A toy dog's head is swung by a motor whose single-start worm, module 0.5 and 5 mm in pitch diameter, must be slowed 24:1 by this part and a further 3:1 by the gear after it. Let z = 0 be the worm's axis, 8.6 mm from this part's axis and square to it; the following gear has 33 teeth of module 0.5, shifted 0.3 module inward, between z = −4.9 and −1.7 mm, and stands 11.1 mm away. The part turns at about 315 rpm with a 2 mm steel pin, between thrust faces at −5.5 and 1.3 mm; a stalled motor can load it with 46 mN m, losses ignored, and 100,000 are made a year.

One start and 24:1 mean 24 teeth; 3:1 into 33 teeth means a pinion of 11. I mould both as one acetal piece, so the pin only guides it and carries no torque.

The wheel's teeth are straight, not hollowed to the worm. They touch it over a smaller area, but they draw straight out of the mould along the axis. They are 2.2 mm wide and centred on the worm.

The pinion runs from −5.3 to −1.1 mm and overlaps the next gear by 0.4 mm or more at each edge, so end float costs no tooth width. At stall its teeth carry 46 mN m / 2.75 mm = 17 N over 3.2 mm. An outward shift of 0.3 module thickens their roots.

Each end has 0.2 mm to its thrust face. The 1.94 mm bore is a press on the pin, with the lead-in at the pinion's end.

The part in CadQuery (millimetres):

```python
"""Worm wheel."""

from math import acos, cos, degrees, pi, radians, sin, tan
import cadquery as cq


def polar(r, angle):
    return r * cos(radians(angle)), r * sin(radians(angle))


MODULE = 0.5
PRESSURE = 20
SHIFT = 0.3
BACKLASH = 0.06
PIN_BORE = 1.94
LEAD_IN = 0.4
WORM_WHEEL_TEETH = 24
WORM_PINION = 11


def tip_r(teeth, shift, module=MODULE):
    return module * (teeth / 2 + 1 + shift)


WORM_WHEEL_Z = (-5.3, -1.1, 1.1)


def spur(teeth, low, high, shift, module=MODULE):
    """Involute teeth, the first of them on +x."""
    pitch = module * teeth / 2
    base, root, tip = pitch * cos(radians(PRESSURE)), pitch - module * (1.25 - shift), tip_r(teeth, shift, module)

    def involute(r):
        a = acos(min(base / r, 1))
        return degrees(tan(a) - a)

    def half(r):
        thickness = pi * module / 2 + 2 * shift * module * tan(radians(PRESSURE)) - BACKLASH
        return degrees(thickness / 2 / pitch) + involute(pitch) - involute(r)

    radii = (root, (root + tip) / 2, tip)
    profile = cq.Workplane("XY", origin=(0, 0, low))
    for k in range(teeth):
        up, down = ([polar(r, 360 * k / teeth + s * half(r)) for r in radii] for s in (-1, 1))
        profile = profile.lineTo(*up[0]) if k else profile.moveTo(*up[0])
        profile = (
            profile.threePointArc(up[1], up[2])
            .lineTo(*down[2])
            .threePointArc(down[1], down[0])
        )
    return profile.close().extrude(high - low)


wheel = WORM_WHEEL_Z[1:]
pinion = WORM_WHEEL_Z[:2]

result = (
    spur(WORM_WHEEL_TEETH, *wheel, 0)
    .union(spur(WORM_PINION, *pinion, SHIFT))
    .faces("<Z")
    .workplane(origin=(0, 0, 0))
    .cskHole(PIN_BORE, PIN_BORE + 2 * LEAD_IN, 90)
)
```
